- Frame that clamps a window pane and its rubber ring against a flat seat. A vacuum oven's door has two, on seats that face each other.
- Datum: middle of the view, on the seat. The view is 320 x 114 mm, R28.
- Pane 346 x 140 x 10 mm, R41. Its ring is 351 x 145 mm outside and 15 mm high when free; it wants 1 mm of squeeze in all, and room to swell sideways.
- M5 socket screws go into the seat at (0, ±83), (±130, ±83) and (±186, 0).
- The seats are 37.1 mm apart and can close by 3 mm, so each frame with its screws has 17 mm of height.
- The inner frame moves through an opening of 396 x 190 mm, R66.
- Hot, the ring pushes back with an estimated 10 N per mm of length. The inner seat is an aluminium plate at about 150 °C.
- Yearly need: 900.

The ring's squeeze should not depend on how hard someone tightens the screws. The frame therefore lands metal to metal on the seat, and a rebate 14 mm deep takes the 15 mm ring. The rebate is 354 x 148 mm, which leaves the ring 1.5 mm all round.

Height is scarce. At 16.5 mm overall, a lip of 2.5 mm remains over the ring. The push acts 6.5 mm from the lip's root: 10 x 6.5 / (2.5² / 6) = 62 MPa, which 6061-T6 carries. The screw heads are sunk 5.5 mm, because 5 mm heads on top would hit the opposite frame.

The rim is 35 mm wide. Outside the rebate that leaves an 18 mm land, with the screws in its middle, and 3 mm of air to the opening it moves through.

It is milled from plate, with rebate and seat cut in one set-up so that the depth is true. Aluminium also grows at the same rate as the hot plate under it.

CAD program (CadQuery, mm):

```python
"""Pane retainer. Seats metal to metal on z = 0, which sets the squeeze of the seal's lips."""

import cadquery as cq

CLEAR = {3: 3.4, 4: 4.5, 5: 5.5, 6: 6.6, 8: 9, 16: 17.5, 18: 18.5}
WINDOW_W = 320
WINDOW_H = 114
WINDOW_R = 28
PANE_T = 10
RING_LIP = 2.5
RING_SQUEEZE = 0.5
RETAINER_RIM = 35
RETAINER_REBATE = 17
RETAINER_T = 16.5
RETAINER_SINK = 5.5
RETAINER_SINK_D = 10
REBATE_DEEP = PANE_T + 2 * (RING_LIP - RING_SQUEEZE)
WINDOW_SCREWS = [(x, z) for x in (-130, 0, 130) for z in (-83, 83)] + [(-186, 0), (186, 0)]


def window(grow, height):
    return (
        cq.Workplane("XY")
        .rect(WINDOW_W + 2 * grow, WINDOW_H + 2 * grow)
        .extrude(height)
        .edges("|Z")
        .fillet(WINDOW_R + grow)
    )


result = (
    window(RETAINER_RIM, RETAINER_T)
    .cut(window(0, RETAINER_T))
    .cut(window(RETAINER_REBATE, REBATE_DEEP))
    .faces(">Z")
    .workplane(origin=(0, 0, RETAINER_T))
    .pushPoints(WINDOW_SCREWS)
    .cboreHole(CLEAR[5], RETAINER_SINK_D, RETAINER_SINK)
)
```
